- A toy robot's left hand, seen from all sides: four fingers and a thumb, curled as if to grip. It need not move.
- Datum: centre of the forearm's open end; y up into the arm, z forward.
- The forearm is two shells that close on the wrist from front and back. Their opening is 16.8 mm wide and 14.6 mm deep at its narrowest, through a wall 1.35 mm thick where the shells meet (1.5 mm less the groove's play).
- Above that wall lies a round groove, 26.4 mm across and at least 1.5 mm wide where the wrist needs it.
- The hand must neither turn nor pull out.
- A child pulls sideways at the fingertips with 10 N.
- The forearm's end is about 29 mm across, and the hand should look right on it.
- 200,000 a year.

Nothing has to move, so the whole hand is one blue ABS moulding. Hinged fingers would add pieces and weak pins for no function.

The wrist is 16.6 × 14.4 mm, a rectangle that can't turn in the opening. Above it a flange of 19.6 × 16.8 mm, 1.3 mm thick, sits in the groove, and the closing shells trap it without a screw. The fingers reach 24.6 mm below the cuff, so the pull puts 10 × 24.6 = 246 N mm into the wrist.

Four fingers of 2.8 mm with 1 mm gaps fill the wrist's depth: 4 × 2.8 + 3 × 1 = 14.2 mm. One slide with three blades forms the gaps and stops short of the thumb. The mould parts through thumb and forefinger.

Palm and thumb are cored from behind, so that thick plastic doesn't sink on the visible front. So is the wrist's thumb side: solid, it would be 8.5 mm wide and 4 to 6.5 mm high, and could sink just below the cuff. Its core is 5.5 mm wide and as deep as the palm's, opens downward behind the thumb, and leaves the wrist walls of 1.5 to 1.8 mm. The front wall alone, 16.6 × 1.8 mm, takes the pull's 246 N mm at 246 / (1.8 × 16.6² / 6) = 3 MPa, and ABS yields at about 40 MPa. Creases 0.4 mm deep mark the knuckles.

CAD program (CadQuery, mm):

```python
"""Hand. About the cuff's end; the thumb lies in front."""

import math
import cadquery as cq

WALL = 1.4
DRAFT = 1.5  # of the creases
CORE_DRAFT = 0.6  # of palm, thumb, wrist and fingers, and of the cores
FAR = 30  # reaches past the hand
SLIP = 0.1  # play of laid-in pieces
CUFF_WALL, WRIST_FLANGE_T = 1.5, 1.3
WRIST, WRIST_FLANGE = (8.3, 7.2), (9.8, 8.4)  # half width, half depth
PALM = [(-1.5, 0.5), (-1.5, -4), (5, -9.5), (8.8, -12), (8.6, -14.5), (6.8, -18), (12.2, -16.5), (13, -8.5), (8, 0.5)]
FINGER = [(8.7, -13), (6.8, -18.3), (0, -20.6), (-6.4, -22.2), (-6.8, -24.6), (1, -24), (9.3, -21), (12.6, -14)]
FINGER_TIPS, FINGER_W, FINGER_GAP = (-7, -4.5, -1.5, 1.5), 2.8, 1
THUMB = [(-8, 0.5), (-11.6, -11.8), (-8.6, -18), (-2.2, -15), (-4.4, -9.5), (-1, -3.5), (-1, 0.5)]
HAND_SPLIT = 5.7
KNUCKLES, CREASE = [((-9.5, -3.4), (0, -3.4)), ((7.5, -13.4), (13.5, -15.4)), ((6, -17.8), (10, -21.8)), ((-0.4, -19.8), (1.2, -24.8))], (1, 0.4)  # a crease's width and depth
HAND_BACK = cq.Plane((3.5, -0.5, WRIST[1]), normal=(0.15, 0.08, 1))  # the facet beyond the ridge of the hand


def rect(x0, x1, y0, y1):
    (x0, x1), (y0, y1) = sorted((x0, x1)), sorted((y0, y1))
    return [(x0, y0), (x1, y0), (x1, y1), (x0, y1)]


def outline(points, z, grow=0.0):
    """A closed outline through the points at height z, moved outward by grow."""
    corners = [cq.Vector(p) for p in points]
    if sum(a.cross(b).z for a, b in zip(corners, corners[1:] + corners[:1])) < 0:
        corners.reverse()
    ways = [(b - a).normalized() for a, b in zip(corners, corners[1:] + corners[:1])]
    moved = [
        p + cq.Vector(a.y + b.y, -a.x - b.x, 0) * (grow / (1 + a.dot(b))) + cq.Vector(0, 0, z)
        for p, a, b in zip(corners, ways[-1:] + ways, ways)
    ]
    return cq.Wire.makePolygon(moved, close=True)


def prism(points, z0, z1, draft=CORE_DRAFT):
    """An outline at z0 drawn to z1; it narrows on the way by the draft."""
    start = outline(points, z0)
    if not draft:
        return cq.Solid.extrudeLinear(start, [], cq.Vector(0, 0, z1 - z0))
    return cq.Solid.makeLoft([start, outline(points, z1, -abs(z1 - z0) * math.tan(math.radians(draft)))], True)


def group(solids):
    return cq.Workplane("XY").newObject(solids)


def finger_gaps():
    """Three blades of one slide part the fingers; they stop short of the thumb."""
    mids = [WRIST[1] - FINGER_W - FINGER_GAP / 2 - k * (FINGER_W + FINGER_GAP) for k in range(3)]
    thumb = prism(rect(-15, 1, -19, 0), -FAR, FAR, 0)
    return [
        prism(rect(-9, 15, z - FINGER_GAP / 2, z + FINGER_GAP / 2), 13.5, 2 * FAR, -0.5)
        .rotate(cq.Vector(0, 0, 0), cq.Vector(1, 0, 0), 90)
        .cut(thumb)
        for z in mids
    ]


# One rigid moulding with its fingers curled to a grip
def limb(points, back, bevel=20):
    return [prism(points, HAND_SPLIT, back, CORE_DRAFT), prism(points, HAND_SPLIT, WRIST[1], bevel)]


groove = (CUFF_WALL + SLIP / 2, CUFF_WALL + SLIP / 2 + WRIST_FLANGE_T)
hand = (
    cq.Workplane("XY")
    .union(group(limb(PALM, -WRIST[1]) + limb(THUMB, 1)))
    .union(group(limb(rect(-WRIST[0], WRIST[0], -1.2, groove[0] + 0.6), -WRIST[1], CORE_DRAFT)))
    .union(group([prism(rect(-WRIST_FLANGE[0], WRIST_FLANGE[0], *groove), HAND_SPLIT, s * WRIST_FLANGE[1]) for s in (-1, 1)]))
)

fingers = prism(FINGER, HAND_SPLIT, -WRIST[1], CORE_DRAFT)
tips = [
    prism(rect(-FAR, tip, -FAR, 0), WRIST[1] - k * (FINGER_W + FINGER_GAP) + FINGER_GAP / 2, -FAR, -1)
    for k, tip in enumerate(FINGER_TIPS)
    if k
]
hand = hand.union(group([fingers.cut(*tips), prism(FINGER, HAND_SPLIT, WRIST[1], 20)]))
hand = hand.cut(group(finger_gaps()))

beyond = cq.Workplane(HAND_BACK).rect(2 * FAR, 2 * FAR).extrude(FAR)
hand = hand.cut(beyond.intersect(group([prism(rect(0, 15, -13, -1.6), 0, FAR, 0)])))

for start, end in KNUCKLES:
    start, end = cq.Vector(start), cq.Vector(end)
    across = cq.Vector(start.y - end.y, end.x - start.x, 0).normalized() * (CREASE[0] / 2)
    crease = [start + across, end + across, end - across, start - across]
    hand = hand.cut(group([prism(crease, WRIST[1] - CREASE[1], FAR, -DRAFT)]))

# palm, thumb and the wrist's thumb side are cored from behind
cores = [
    prism([(0.2, 1.2), (0.2, -3.3), (6, -8.4), (11, -11.3), (11.4, -8.8), (6.7, -0.2), (6.7, 1.2)], -FAR / 3, WRIST[1] - WALL - 0.4),
    prism([(-7.2, -2.6), (-9.8, -11.7), (-7.8, -15.8), (-4.3, -14.2), (-6.2, -9.4), (-3.2, -3.6)], 0, WRIST[1] - WALL),
    prism(rect(-6.7, -1.2, -1.4, 1.2), -FAR / 3, WRIST[1] - WALL - 0.4),
]
hand = hand.cut(group(cores))

result = hand
```
